Background: forceps on a robot are turned by a motor with a hollow shaft and shut by a second motor above it. This part carries the push from the upper motor, through the hollow shaft, to the forceps' trigger.

- Trigger: flat end, 2.1 mm diameter, at height 0.
- Upper motor's plunger: 3 mm, its flat end at height 60.5 when drawn back.
- Hollow shaft between them: 2.4 mm bore. It turns while this part does not.
- A sleeve, bored to suit, joins this part to the plunger.
- Stroke 2 mm down; push up to 25 N.
- Dry laboratory; two a year.

A thin strut under 25 N can buckle, and that decides the diameter. Steel of 1 mm over 60.5 mm buckles at π² × 193,000 × 0.049 / 60.5² ≈ 26 N, hardly more than the push. At 2 mm the figure is about 410 N.

Two millimetres also leaves 0.2 mm all round in the shaft's bore, so the rod can stand still while the shaft turns. Its flat end, 1.4 mm across inside the chamfer, bears on the middle of the trigger.

The length is 60.5 mm, so the rod touches trigger and plunger end to end. The push goes straight through, and the sleeve only keeps the two in line and draws the rod back.

Ground 303 stainless wire is sold straight and to size. I cut it off, face both ends and chamfer them 0.3 mm; the diameter needs no work.

CAD program (build123d, mm):

```python
"""Mandrel. Its lower end, which bears on the trigger, lies at z = -9.5, so a height above the trigger is z + 9.5."""

from build123d import *

LEAD = 0.3  # chamfer of the rod's ends


def turned(profile, axis=Axis.Z, mode=Mode.ADD):
    """Revolves the outline [(radius, place along the axis), ...]."""
    plane = Plane(axis.position, z_dir=axis.direction)
    outline = Wire.make_polygon([plane.from_local_coords((r, 0, z)) for r, z in profile])
    revolve(Face(outline), axis, mode=mode)


def stepped(start, *steps, lead=LEAD):
    """The outline of a shaft from its steps (diameter, end), both ends chamfered."""
    points, z = [], start
    for d, end in steps:
        points += [(d / 2, z), (d / 2, end)]
        z = end
    first, last = points[0][0], points[-1][0]
    return [(0, start), (first - lead, start), (first, start + lead), *points[1:-1], (last, z - lead), (last - lead, z), (0, z)]


SLEEVE_Z = (46, 56)
MANDREL_D = 2
SLEEVE_MID = sum(SLEEVE_Z) / 2
TRIGGER_Z = -9.5

with BuildPart() as mandrel:
    turned(stepped(TRIGGER_Z, (MANDREL_D, SLEEVE_MID)))

result = mandrel.part
```
